Upper half of a fork that pushes the pitch slider of a drone's tail rotor from above, while a lower crank pushes from below.

- Datum: the pivot, a 4 mm shoulder screw with 5.1 mm between head and washer.
- A post, 10 mm behind the pivot, ties this arm to the lower crank. It takes an M3 screw and sets this arm's height.
- The slider's ball is 5 mm across. As the fork swings 13.3 degrees each way, its distance from the pivot varies from 23.6 to 24.9 mm.
- The lower crank already fixes the fork's height on its own screw. This arm mustn't fight it.
- Force at the ball: up to 64 N sideways.
- Outdoor use; 200 a year.

What matters here is what the arm leaves free. A round socket would jam, since the ball's distance from the pivot changes by 1.3 mm. I make the socket a slot, 5.1 wide and 6.5 long, whose ends let the ball's centre run from 23.5 to 24.9. Across the slot the ball has only 0.1 of play, and that is the direction in which it is pushed.

Height is the second freedom. The arm is 4.4 thick in a 5.1 gap, so the post can place it without wedging it against head or washer.

I mill it from 7075-T6. The waist is 6.4 wide and sees about 64 N x 20 mm / 30 mm³ = 43 MPa. The eye is 9 across with a 4.03 bore, and the post's hole is a close 3.2.

CAD program (build123d, mm):

```python
"""Crank upper arm. Its socket is a slot, since the ball's distance from the pivot changes as the fork swings"""

from build123d import *

SNUG = 3.2  # for M3 bolts that work in shear
LEVER = 5
CRANK_ARM = 24
CRANK_TIE = 10
CRANK_ARC = 0.4  # the lower socket reaches this far past the shaft, so that its arc lies on both sides of it
CRANK_FLOAT = 0.3  # the upper arm is this much thinner on each face, so that the lower arm alone locates the fork
CUT = Mode.SUBTRACT
STUD_BALL = 5
CRANK_WAIST = 3.2
SOCKET_SLOT = 1.4


def crank_arm(lever=0):
    """The outline of an arm of the fork, with the holes for its pivot and for the tie's screw."""
    with BuildSketch() as arm:
        with Locations(((CRANK_ARM - CRANK_TIE) / 2, 0)):
            SlotCenterToCenter(CRANK_ARM + CRANK_TIE, 2 * CRANK_WAIST)
        with Locations((CRANK_ARM + CRANK_ARC / 2, 0)):
            SlotCenterToCenter(SOCKET_SLOT, 8.4)
        Circle(4.5)
        if lever:
            with Locations((0, -lever / 2)):
                SlotCenterToCenter(lever, 7, rotation=90)
        fillet([v for v in vertices() if abs(abs(v.Y) - CRANK_WAIST) < 0.01 and 1 - CRANK_TIE < v.X < CRANK_ARM], 3.2)
        Circle(4.03 / 2, mode=CUT)
        with Locations((-CRANK_TIE, 0)):
            Circle(SNUG / 2, mode=CUT)
    return arm.sketch


with BuildPart() as arm:
    extrude(crank_arm(), LEVER - 2 * CRANK_FLOAT)
    with BuildSketch():
        with Locations((CRANK_ARM + CRANK_ARC / 2, 0)):
            SlotCenterToCenter(SOCKET_SLOT, STUD_BALL + 0.1)
    extrude(amount=LEVER, mode=CUT)

result = arm.part
```
